- Stops a returning motor-driven arm and holds the limit switch that it presses. Inside a small box, 3,000 a year.
- Datum: the floor's underside, below the middle of the switch. X runs forward, and the floor's top is at height 3.
- The arm's straight underside parks 16.7 above the datum and rises forward at 6.5°. One 3 mm layer of the arm lies in this part's plane; the next layer presses the switch.
- The switch bolts to one side by two 2 mm holes at x ±3.25, nominally at height 10.5. Its body is 12.8 long and ends 5 above the holes; its lever nominally snaps at 6.8 above them. Its snap height scatters by ±1.5, which must be adjusted out.
- The floor has slots 3.4 x 6.3 at x 6 and 24, and an M3 x 10 screw from below at 15.
- A 1.3 mm wire crosses at x 0, just above the floor.
- The arm's drive presses down with about 12 N when it stalls; allow 17 N.

The arm should land on this part and not on the switch, so a post rises right beside the switch. Its round crown, of radius 8, touches the sloping underside at a tangent, with no corner to chip.

Two upright slots, 2.2 wide, let the switch slide from its nominal height to 1.5 below it. They leave 11.6 x 3 mm of the post, and 17 N on that is only 0.5 MPa.

The slots don't let it rise above its nominal height, where its body ends only 0.4 below the parked arm. Raised by 1.5, as a switch that snaps low needs, it would stand 1.1 in the arm's way, and the arm would land on the switch and not on the post. So the slots adjust out only the upper half of the scatter. Each switch must be gauged, and fitted only if it snaps at 6.8 or more above its holes, which may turn away about half of them: 3,000 boxes may take some 6,000 switches.

The floor's fixings reach ahead of the post, so a tail runs forward to x 27. It has two tabs 6 wide, and between them a T-slot that holds an M3 nut. The tail is 14.5 high, 3 above the end of the slot, and stays under the arm.

A gate 3 wide and 4 high at the foot lets the wire through. The whole part is one flat outline, so it is laser-cut from 3 mm acrylic.

The part in CadQuery (millimetres):

```python
"""Finger stop. Carries the limit switch. The braked finger (the arm) comes to rest just over the crown, which keeps it from crushing the switch.

Drawn lying down: X runs forward from the datum, Y is the height above the floor's underside, Z the thickness.
SHAFT_Y and LIMIT_Y count forward from the middle of the box, 8 behind the datum."""

import math
import cadquery as cq

SHEET = 3
PLATE_TAB, PLATE_TAB_PITCH = 6, 18  # the two short tabs in the floor's slots
CHANNEL, CHANNEL_DEPTH = 3.2, 11.5
POCKET, POCKET_DEPTH, NUT_SEAT = 5.7, 2.6, 6
SHAFT_Y, SHAFT_Z = -17.5, 29.5
BELLY_FRONT, BELLY_REAR = (46, -10.5, 28), (-11, -17, 15)
LIMIT_HOLE_PITCH = 6.5
LIMIT_Y = 8
LIMIT_TRIP, LIMIT_SCATTER = 6.8, 1.5  # the height of the lever's tip over the holes at which it snaps, and its tolerance
LIMIT_TIP = (-7.4, LIMIT_TRIP - LIMIT_SCATTER)  # on its stop, the finger has pressed the lever through the whole tolerance
BELLY_SLOPE = (BELLY_FRONT[1] - BELLY_REAR[1]) / (BELLY_FRONT[0] - BELLY_REAR[0])
BELLY_Z = SHAFT_Z + BELLY_REAR[1] + BELLY_SLOPE * (LIMIT_Y - SHAFT_Y - BELLY_REAR[0])  # over the middle of the switch
LIMIT_Z = BELLY_Z + BELLY_SLOPE * LIMIT_TIP[0] - LIMIT_TIP[1]
STOP_RADIUS = 8  # the finger stop's round crown
STOP_Z = BELLY_Z - STOP_RADIUS * math.hypot(1, BELLY_SLOPE)
STOP_JOINT, STOP_TAIL_HEIGHT = 15, 14.5  # a panel joint holds its tail to the floor
STOP_TAIL = STOP_JOINT + (PLATE_TAB_PITCH + PLATE_TAB) / 2
LIMIT_SLOT = 2.2
WIRE_GATE = (3, 4)
LIMIT_HOLES = [(LIMIT_Y + side * LIMIT_HOLE_PITCH / 2, LIMIT_Z) for side in (-1, 1)]
ON_EDGE = (True, False)


def t_slot():
    channel = cq.Workplane("XY").rect(CHANNEL, CHANNEL_DEPTH, centered=ON_EDGE).extrude(SHEET)
    pocket = cq.Workplane("XY", origin=(0, NUT_SEAT, 0)).rect(POCKET, POCKET_DEPTH, centered=ON_EDGE).extrude(SHEET)
    return channel.union(pocket)


tail = (
    cq.Workplane("XY", origin=(0, SHEET, 0))
    .rect(STOP_TAIL, STOP_TAIL_HEIGHT - SHEET, centered=False)
    .extrude(SHEET)
)
tabs = (
    cq.Workplane("XY", origin=(STOP_JOINT, 0, 0))
    .rarray(PLATE_TAB_PITCH, 1, 2, 1)
    .rect(PLATE_TAB, SHEET, centered=ON_EDGE)
    .extrude(SHEET)
)
limit_slots = (
    cq.Workplane("XY")
    .pushPoints([(y - LIMIT_Y, z - LIMIT_SCATTER / 2) for y, z in LIMIT_HOLES])  # only down from nominal: a raised switch would catch the arm
    .slot2D(LIMIT_SCATTER + LIMIT_SLOT, LIMIT_SLOT, 90)
    .extrude(SHEET)
)
# gate for the brake wire
wire_gate = cq.Workplane("XY", origin=(0, SHEET, 0)).slot2D(2 * WIRE_GATE[1], WIRE_GATE[0], 90).extrude(SHEET)

stop = (
    cq.Workplane("XY")
    .moveTo(-STOP_RADIUS, STOP_Z)
    .lineTo(-STOP_RADIUS, SHEET)
    .lineTo(STOP_RADIUS, SHEET)
    .lineTo(STOP_RADIUS, STOP_Z)
    .threePointArc((0, STOP_Z + STOP_RADIUS), (-STOP_RADIUS, STOP_Z))
    .close()
    .extrude(SHEET)
    .union(tail)
    .edges("|Z")
    .filter(lambda e: abs(e.Center().y - STOP_TAIL_HEIGHT) < 0.01)
    .fillet(SHEET)
    .union(tabs)
    .cut(t_slot().translate((STOP_JOINT, 0, 0)))
    .cut(limit_slots)
    .cut(wire_gate)
)

result = stop
```
